Housing of a welding tractor's control box, about 5 kg complete, hung from its back.

- Datum: the centre of the front panel's face; x right, y into the box, z up. The panel is 325 by 236 mm, 1.9 mm thick, on M4 screws at x ±153.5, z ±100.
- A separate lid lies at z 118 and takes M4 screws through the sides at z 109, y 36 and 122.
- Back wall: a bracket on four M5 screws at x ±24, z 35 and 59, with a stiffening plate inside; six board standoffs at x −130, −10 and 110, z −70 and 50; a 19 mm socket at x 130, z −90.
- Floor: a 19 mm socket at x 62, y 60. Left side: a flange socket with a 30 mm body at y 70, z −44, on four M3 screws in a 35 mm square.
- At most 155 mm deep. IP20, and the electronics' heat must get out.
- 200 a year.

Panel and lid close the front and top, so the shell needs only back, sides and floor. One laser-cut blank of 1.21 mm DC01 gives all four with five bends. The stiffening plate spreads the bracket's load, so the sheet can stay thin.

The sides turn inward by 18 mm at the front. These returns carry the panel and stiffen the open edge. With the panel on, the box is 140 mm deep. The floor is folded from the back and stops 0.2 mm behind the panel. Its corners stay open, with a gap of 1.2 mm to the returns and 1.7 mm to the sides, so nothing is welded.

Panel and lid screws go into M4 clinch nuts in 5.4 mm holes, as the sheet is too thin for threads.

Eleven slots of 4 by 40 mm in each side, in the upper half where warm air gathers, give 34 cm² in all. A finger cannot pass 4 mm, which keeps IP20. Powder coat follows, masked at the contact points.

CAD program (CadQuery, mm):

```python
"""Box shell."""

import cadquery as cq

SHEET, SHEET_R = 1.21, 1.21
ARM_Z = 419
TAIL_DROP = 12
BOX_W = 325
BOX_H = 236
BOX_D = 140
BOX_Z = 408
PANEL_T = 1.9
RETURN_W = 18
SHELL_TOP = 116.9
PANEL_SCREWS = [(x, z) for x in (-153.5, 153.5) for z in (-100, 100)]
LID_SCREW_Y, LID_SCREW_Z = (36, 122), 109
VENTS, VENT_PITCH, VENT_AT, VENT = 11, 8.5, (77, 64), (4, 40)
INLET_AT, INLET_HOLE, INLET_SCREW = (70, -44), 31, 17.5
FEED_PLUG_AT, TRAVEL_PLUG_AT, PLUG_HOLE = (62, 60), (130, -90), 19.2
STUB_FLAT = 8
ANGLE_Z = ARM_Z - TAIL_DROP + STUB_FLAT - BOX_Z
ANGLE_SCREWS = [(x, ANGLE_Z + z) for x in (-24, 24) for z in (28, 52)]
BOARD_AT = (-10, -10)
BOARD_HOLES = [(x, y) for x in (-120, 0, 120) for y in (-60, 60)]
CLEAR = {3: 3.4, 4: 4.5, 5: 5.5, 6: 6.6, 8: 9, 10: 11, 12: 13}
CLINCH = {4: (5.4, 7.9)}
BOTH = (-1, 1)


def drill(plane, origin, points, d):
    """Pins that pass through one sheet, from the origin along the plane's normal."""
    return cq.Workplane(plane, origin=origin).pushPoints(points).circle(d / 2).extrude(SHEET)


BEND = SHEET + SHEET_R
SHELL_LOW, FLOOR_L = BEND - BOX_H / 2, BOX_D - PANEL_T - BEND - 0.2
INLET_SCREWS = [(INLET_AT[0] + y * INLET_SCREW, INLET_AT[1] + z * INLET_SCREW) for y in BOTH for z in BOTH]
STANDOFFS = [(BOARD_AT[0] + x, BOARD_AT[1] + y) for x, y in BOARD_HOLES]

x, middle, length = BOX_W / 2 - BEND, (SHELL_LOW + SHELL_TOP) / 2, SHELL_TOP - SHELL_LOW

# Sides with their returns
shell = (
    cq.Workplane("XY", origin=(0, (PANEL_T + BOX_D) / 2, middle))
    .box(BOX_W, BOX_D - PANEL_T, length)
    .edges("|Z").fillet(BEND)
    .faces("<Z or >Z").shell(-SHEET)
    .cut(cq.Workplane("XY", origin=(0, PANEL_T, middle)).box(BOX_W - 2 * RETURN_W, 4 * SHEET, length + 2))
)

# Floor, folded from the same sheet
bend_y, low = BOX_D - BEND, -BOX_H / 2
floor = (
    cq.Workplane("YZ")
    .moveTo(bend_y - FLOOR_L, low)
    .lineTo(bend_y, low)
    .tangentArcPoint((BOX_D, SHELL_LOW), relative=False)
    .lineTo(BOX_D, SHELL_TOP)
    .lineTo(BOX_D - SHEET, SHELL_TOP)
    .lineTo(BOX_D - SHEET, SHELL_LOW)
    .tangentArcPoint((bend_y, low + SHEET), relative=False)
    .lineTo(bend_y - FLOOR_L, low + SHEET)
    .close()
    .extrude(x, both=True)
)
shell = shell.union(floor)

# Vents and lid screws, through both sides
vents = (
    cq.Workplane("YZ", origin=(0, *VENT_AT))
    .rarray(VENT_PITCH, 1, VENTS, 1)
    .slot2D(VENT[1], VENT[0], 90)
    .extrude(BOX_W, both=True)
)
lid_screws = (
    cq.Workplane("YZ")
    .pushPoints([(y, LID_SCREW_Z) for y in LID_SCREW_Y])
    .circle(CLINCH[4][0] / 2)
    .extrude(BOX_W, both=True)
)
shell = shell.cut(vents).cut(lid_screws)

inlet_side, back = (-BOX_W / 2, 0, 0), (0, BOX_D, 0)
shell = (
    shell
    .cut(drill("XZ", (0, PANEL_T + SHEET, 0), PANEL_SCREWS, CLINCH[4][0]))
    .cut(drill("YZ", inlet_side, [INLET_AT], INLET_HOLE))
    .cut(drill("YZ", inlet_side, INLET_SCREWS, CLEAR[3]))
    .cut(drill("XY", (0, 0, low), [FEED_PLUG_AT], PLUG_HOLE))
    .cut(drill("XZ", back, [TRAVEL_PLUG_AT], PLUG_HOLE))
    .cut(drill("XZ", back, ANGLE_SCREWS, CLEAR[5]))
    .cut(drill("XZ", back, STANDOFFS, 4.2))
)

result = shell
```
